Rear cover of a data socket, pushed on by hand after eight wires are punched down. It keeps the wires seated, takes tugs and twists of the cable, and comes off for rewiring. Depths run forward from the tower tops; heights and widths from the centre (mm).

- Two rows of towers, at heights ±6.7, outer faces at ±8.65. Across the wire slots, 13.6 wide and down to 5.6 deep, these are set back to ±8.15, as room for the trimmed wire ends.
- Wire slots at x ±1.8 and ±5.4, 1.3 wide to 4.2 deep, then narrowing to 0.85; floor 5.2 deep; insulation up to 1.1.
- A metal blade 0.4 thick stands across each slot at height ±6.7, its tip 1.6 deep.
- A seat in each row's outer face at x 0: 2.9 wide, 6.7 to 8.4 deep, floor at height ±8.1.
- The socket's base begins 8.6 deep.
- Cable: jacket 5.5 to 6.5, leaving straight back through the centre.
- Room: 18 wide, 25 high, 3.4 behind the towers.
- Wire colours stay visible. UL 94 V-0, -10 to 60 °C, 500,000 a year.

Clear V-0 polycarbonate shows the colours and bends enough to snap. A 1.2 back plate rests on the tower tops, with a 1.1 flap above and below.

Each flap ends in a tongue with a bead that catches 0.43 behind the seat's edge. Going on, the flap strains 1.5 x 1.1 x 0.43 / 6.8² = 1.5 %, which polycarbonate takes repeatedly. The beads are square behind, so the flaps must be prised to free the cap.

Pushers 1.1 wide enter the wire slots to a depth of 4.2, one millimetre above the floor, and so hold the wire down. A 0.6 fork in each clears the 0.4 blade.

The cable hole is 6.8 across. Two jaws, 5.0 apart and 3.0 wide, pinch even the thinnest jacket by 0.5, and side lobes give the squeezed jacket somewhere to go.

Openings in the back plate let the mould reach the beads, so two plates make the cap without slides. A notch marks its top edge.

CAD program (CadQuery, mm):

```python
"""Cap. y runs back from the socket's face, so the tower tops are at PEAK_Y and a depth d lies at PEAK_Y - d. x and z start at the centre; z points up."""

import cadquery as cq

DRAFT = 0.5
WALL = 1.1
PLAY = 0.1
BODY_W = 16
BODY_H = 19.6
HOUSING_L = 17.8
EDGE = 0.3
LUG_H = 1.4
MID = LUG_H + BODY_H / 2
IDC_PITCH, ROW = 3.6, 6.7
IDC_X = [(n - 1.5) * IDC_PITCH for n in range(4)]
BLADE_L = 9
BASE_Y = 19.8
PEAK_Y = 28.4
LENGTH, FLAP_Y, FLAP_T, PUSH_Y = 29.6, 22.2, 1.1, 24.2
RIB_Z, RIB_T = 4, 1.2
PUSHER_T, PUSHER_Z, FORK, FLAP_LEAD = 1.1, 8.15, 0.6, 0.4
TONGUE_W, TONGUE_Y, BEAD_W, BEAD_L, BEAD_Z = 6, 20.2, 1.8, 1.4, 8.2  # the cap's catch
CABLE_D, LOBE_D, LOBE_X = 6.8, 3.6, 2.6
JAW_GAP, JAW_W, JAW_LAND = 5, 3, 0.4  # for cable of 5.5 to 6.5
DISH_R, DISH_X, DISH_DEPTH = 11.5, 9.3, 0.9
MARK_X, MARK_W, MARK_L = 5.9, 1.8, 1.8


def facing(y, way):
    """The cross section at y, looking to the rear (1) or to the front (-1)."""
    return cq.Workplane(cq.Plane(origin=(0, y, 0), xDir=(-way, 0, 0), normal=(0, way, 0)))


def pair(x):
    return -x, x


def cap_windows():
    """Openings in the cap's back: two down to the beads, and the notch that marks its top."""
    windows = (
        facing(LENGTH, -1)
        .pushPoints([(0, z) for z in pair((BODY_H - 2 * FLAP_T - WALL + 4 * PLAY) / 2)])
        .rect(BEAD_W + 3 * PLAY, WALL)
        .extrude(LENGTH - TONGUE_Y - BEAD_L, taper=DRAFT)
    )
    notch = (
        facing(LENGTH, -1)
        .center(MARK_X, (BEAD_Z + PLAY + MID) / 2)
        .rect(MARK_W, MID - BEAD_Z - PLAY)
        .extrude(MARK_L, taper=DRAFT)
    )
    return windows.union(notch)


plate, inner = LENGTH - PEAK_Y, BODY_H / 2 - FLAP_T
dishes = [(x, LENGTH + DISH_R - DISH_DEPTH, 0) for x in pair(DISH_X)]
bulges = (
    cq.Workplane("XY")
    .pushPoints(dishes)
    .sphere(DISH_R + plate)
    .intersect(facing(PEAK_Y, -1).rect(BODY_W, 2 * RIB_Z).extrude(plate, taper=DRAFT))
)

cap = (
    facing(PEAK_Y, 1)
    .rect(BODY_W, BODY_H)
    .extrude(plate, taper=DRAFT)
    .edges("|X and >Y")
    .fillet(WALL)
)

flaps = (
    facing(PEAK_Y, -1)
    .pushPoints([(0, z) for z in pair((BODY_H - FLAP_T) / 2)])
    .rect(BODY_W, FLAP_T)
    .extrude(PEAK_Y - TONGUE_Y, taper=DRAFT)
)
cap = (
    cap.union(flaps)
    .edges("|X")
    .filter(lambda e: abs(e.Center().y - PEAK_Y) < PLAY and abs(e.Center().z) < inner + PLAY)
    .fillet(2 * PLAY)
)

# each ends in a tongue
tongue = (
    cq.Sketch()
    .rect(BODY_W + 2, FLAP_Y - BASE_Y)
    .trapezoid(TONGUE_W, FLAP_Y - BASE_Y, 75, angle=180, mode="s")
)
cap = (
    cap.cut(
        cq.Workplane("XY", origin=(0, (BASE_Y + FLAP_Y) / 2, 0))
        .placeSketch(tongue)
        .extrude(BODY_H, both=True)
    )
    .edges()
    .filter(lambda e: e.Center().y < FLAP_Y + PLAY and abs(e.Center().z) < inner + PLAY)
    .chamfer(FLAP_LEAD)
)

# ribs and pushers that keep the wires down
ribs = (
    cq.Sketch()
    .push([(0, z) for z in pair(RIB_Z)])
    .rect(BODY_W, RIB_T)
    .reset()
    .push([(x, z) for x in IDC_X for z in pair((RIB_Z + PUSHER_Z) / 2)])
    .rect(PUSHER_T, PUSHER_Z - RIB_Z)
    .reset()
    .clean()
)
cap = cap.union(facing(PEAK_Y, -1).placeSketch(ribs).extrude(PEAK_Y - PUSH_Y, taper=DRAFT))

# the pushers straddle the blades, with a lead-in
side = [(PUSH_Y, FORK / 2 + 2 * PLAY), (PUSH_Y + EDGE, FORK / 2), (HOUSING_L + BLADE_L + EDGE, FORK / 2)]
fork = (
    cq.Workplane("YZ")
    .polyline([(y, -z) for y, z in side] + side[::-1])
    .close()
    .extrude(BODY_W, both=True)
)
for z in pair(ROW):
    cap = cap.cut(fork.translate((0, 0, z)))

# beads
back = TONGUE_Y + BEAD_L
beads = (
    cq.Workplane("YZ")
    .polyline([(TONGUE_Y, inner + FLAP_LEAD), (back - 0.2, BEAD_Z), (back, BEAD_Z), (back, inner + FLAP_LEAD)])
    .close()
    .extrude(BEAD_W / 2, both=True)
    .mirror("XY", union=True)
)
cap = cap.union(beads).cut(cap_windows()).union(bulges)

# finger dishes
cap = cap.cut(cq.Workplane("XY").pushPoints(dishes).sphere(DISH_R))

# cable hole
hole = cq.Sketch().circle(CABLE_D / 2).slot(2 * LOBE_X, LOBE_D).clean()
cap = cap.cut(facing(LENGTH, -1).placeSketch(hole).extrude(2 * plate))

# strain relief: two jaws pinch the jacket, which swells into the lobes
jaws = (
    cq.Workplane("YZ")
    .polyline([
        (PEAK_Y - 1.5 * plate, RIB_Z - RIB_T / 4),
        (PEAK_Y - JAW_LAND / 2, JAW_GAP / 2),
        (PEAK_Y + JAW_LAND / 2, JAW_GAP / 2),
        (LENGTH, RIB_Z - RIB_T / 4),
    ])
    .close()
    .extrude(JAW_W / 2, both=True)
    .mirror("XY", union=True)
)
cap = cap.union(jaws)

result = cap
```
